Design the piece between a robot's tool flange and a light vacuum gripper. Two 18 mm air conduits come out through the flange's middle and must be held and sealed here, so that coolant can't run back into the wrist.

Datum is the flange face. The flange has a 57 mm bore, six M8 threads on an 80 mm circle at 30°, 90° and so on, and an 8 mm dowel at 0° that sticks out 8 mm. Six M4 screws hold it to the wrist, with their heads sunk in 8 mm counterbores in its face, on a 68.5 mm circle at 15°, 75° and so on. The conduits pass a rubber bush, 54 mm across and 13.5 long, with two holes 20 mm apart; it seals when squeezed by 1.5 mm. The gripper's bracket is a flat 5 mm plate with a 46 mm hole and four M6 screws on an 80 mm circle at 60°, 120°, 240° and 300°. It must lie flat on your part.

Gripper and blank weigh about 4 kg, moved fast. Build 4,000 a year.

The bush and the M8 heads set the thickness. Each M8 × 20 clamps 11 mm and its head is sunk 11 mm, so the disc is 22 mm thick and the bracket lies flat on it.

The bush sits in a 54 mm bore, 12 mm deep, and stands 1.5 mm proud. Screwing the bracket down squeezes it onto the conduits, so the seal needs no clamp of its own. Behind it the bore narrows to 46 mm, which leaves a 4 mm ledge to press against and still clears both conduits.

A 56.97 mm spigot, 4 long, centres the part in the flange. The outside is 100 mm. All holes share the 80 mm circle at 30° steps, so an M6 thread has about 10 mm of metal to the nearest counterbore. The dowel hole goes right through.

The bush doesn't seal the joint with the flange. Left dry, that joint would let coolant creep into the wrist, because the M8 and dowel holes bring it to within 7 mm of the flange's bore and 3 mm of the M4 counterbores, whose holes also lead inward. So before the disc is screwed on, its flat flange side and the flange are wiped free of oil, and the disc's side is rolled all over with a thin, unbroken film of anaerobic flange sealant, which sets between the two metal faces. A bead round the spigot wouldn't do, because the counterbores come within 2 mm of the bore. Whenever the disc comes off, both faces are cleaned and the film is renewed.

Aluminium 6061-T6 keeps weight off the wrist, and 11 mm of M6 thread is ample in it for 4 kg. The disc is turned in two chuckings, drilled and painted, with the spigot, both flat sides and all holes masked: a coat of 0.05 mm would add 0.1 mm to a spigot that has 0.03 mm of play, and under the bracket it would creep and slacken the M6 screws, which clamp only 5 mm.

The model, in CadQuery:

```python
"""Gripper adapter. The flange face, the brief's datum, lies at z = 90, and z runs from there toward the gripper."""

import math
import cadquery as cq

LEAD_IN = 0.5
FIT = 0.03
SLIP = 0.05


def polar(r, angle):
    return r * math.cos(math.radians(angle)), r * math.sin(math.radians(angle))


WRIST = 90
WAY = 57  # clear bore through forearm and wrist
FLANGE_D = 100  # ISO 9409-1-80-6-M8, with the hollow way as its pilot
ADAPTER_Z, ADAPTER_BORE = (WRIST, 112), 46
BUSH_D, BUSH_LENGTH = 54, 12  # the bracket squeezes it onto both conduits
BRACKET_THICK = 5

# M6 x 16 gripper screws, which also clamp the bracket
GRIPPER_SCREWS = [polar(40, a) for a in (60, 120, 240, 300)]
THREAD_D, THREAD_PITCH = 6, 1.0
THREAD_LENGTH = 16 - BRACKET_THICK + 2 * THREAD_PITCH
DRILL_DEPTH = THREAD_LENGTH + 2.5 * THREAD_PITCH
DRILL_POINT = 140

FLANGE_DOWEL = [(40, 0)]

# Its flat side at the flange gets a film of anaerobic sealant all over, since the M8 and dowel holes lead coolant into that joint
pilot = (
    cq.Workplane("XY", origin=(0, 0, WRIST - 4))
    .circle((WAY - FIT) / 2)
    .extrude(4)
    .faces("<Z")
    .chamfer(LEAD_IN)
)
adapter = (
    cq.Workplane("XY", origin=(0, 0, WRIST))
    .circle(FLANGE_D / 2)
    .extrude(ADAPTER_Z[1] - WRIST)
    .edges("%CIRCLE")
    .chamfer(LEAD_IN)
    .union(pilot)
)

# stepped bore with the seat of the bush
top = cq.Workplane("XY", origin=(0, 0, ADAPTER_Z[1]))
adapter = (
    adapter.copyWorkplane(top)
    .cboreHole(ADAPTER_BORE, BUSH_D, BUSH_LENGTH)
    .edges(cq.selectors.RadiusNthSelector(0))
    .chamfer(LEAD_IN)
    .faces(">Z")
    .edges(cq.selectors.RadiusNthSelector(0))
    .chamfer(LEAD_IN)
)

# M8 adapter screws and the dowel
adapter = (
    adapter.copyWorkplane(top)
    .polarArray(40, 30, 360, 6)
    .cboreHole(9, 15, 11)
    .copyWorkplane(top)
    .pushPoints(FLANGE_DOWEL)
    .hole(8 + SLIP)
)

# tapped holes for the gripper screws
drill_r = (THREAD_D - THREAD_PITCH) / 2
tapped = (
    cq.Workplane("XZ")
    .polyline(
        [
            (0, 0),
            (THREAD_D / 2, 0),
            (THREAD_D / 2, -THREAD_LENGTH),
            (drill_r, -THREAD_LENGTH),
            (drill_r, -DRILL_DEPTH),
            (0, -DRILL_DEPTH - drill_r / math.tan(math.radians(DRILL_POINT / 2))),
        ]
    )
    .close()
    .revolve(360, (0, 0), (0, 1))
)
for x, y in GRIPPER_SCREWS:
    adapter = adapter.cut(tapped.translate((x, y, ADAPTER_Z[1])))

result = adapter
```
